Folding tripod legs should stay at whatever angle the user leaves them. The friction comes from a washer on each side of the leg, between leg and fork.

Each leg weighs about 20 g with its centre 64 mm from the hinge, so the pair must hold at least 0.013 N m. A hand must still move it easily.

- Pin through the washer: 3 mm.
- Seat in the leg: 7.8 mm across, 0.6 mm deep.
- From the seat's floor to the fork's cheek: 0.8 mm, which may vary by 0.1 mm.
- The washer stays with the leg and slides on the fork, over 76 degrees.
- Dust, and 0 to 40 °C.

Quantity: 360,000 a year.

The gap varies by 0.1 mm, so a hard washer would be tight in one tripod and loose in the next. Rubber evens that out. At 1 mm thick it is squeezed by 0.2 mm, and still by 0.1 mm in the widest gap.

The ring is 7.5 mm outside and 5 mm inside, an area of 24.5 mm². With a rubber of about 3 MPa, a fifth of squeeze gives 0.6 MPa, or 15 N. At a friction of 0.5 and a mean radius of 3.1 mm that makes 0.023 N m, so 0.046 for the pair: over three times the leg's weight. That is the least, for rubber that bulges freely: with its faces held by bond and friction, a ring of this shape can be up to 1.8 times as stiff, which makes at most 0.12 N m in the narrowest gap, or 2 N at the middle of the leg: light for a hand. In the widest gap half of the least remains, 0.023 N m, still enough.

Unsqueezed, the hole clears the pin by 1 mm all round. The rubber needs that room: it keeps its volume, here 24.5 mm³, and between pin, seat wall and cheek there are only 32.6 mm³ at a gap of 0.8 mm, and 28.5 at 0.7 mm. A hole of 3.5 mm, close round the pin, would leave the ring 34.6 mm³. What found no room would be forced into the slit between leg and fork, where it jams the leg or tears.
 EPDM stands weather and ageing. Bonding to the seat makes it slide only on the fork, so it is die cut from self-adhesive sheet.

The part in build123d (millimetres):

```python
"""Leg washer."""

from build123d import *

LEG_WASHER_BORE = 5  # well clear of the pin, as the squeezed rubber needs room
LEG_WASHER_D = 7.5
LEG_WASHER_T = 1


def outline(points, plane=Plane.XY):
    """A closed sketch through points (u, v), or (u, v, radius) at a rounded corner."""
    with BuildSketch(plane) as sketch:
        with BuildLine():
            Polyline([p[:2] for p in points], close=True)
        make_face()
        for p in points:
            if len(p) > 2:
                fillet(sketch.vertices().sort_by_distance((*p[:2], 0))[0], p[2])
    face = sketch.sketch.face()
    return face if face.normal_at().dot(plane.z_dir) > 0 else -face


def oblong(u0, u1, v0, v1, plane=Plane.XY, radius=0):
    return outline([(u, v, radius)[:3 if radius else 2] for u, v in ((u0, v0), (u1, v0), (u1, v1), (u0, v1))], plane)


outside = LEG_WASHER_D
inside = LEG_WASHER_BORE
z0 = 0
z1 = LEG_WASHER_T

with BuildPart() as part:
    revolve(oblong(inside / 2, outside / 2, z0, z1, Plane.XZ), Axis.Z)

result = part.part
```
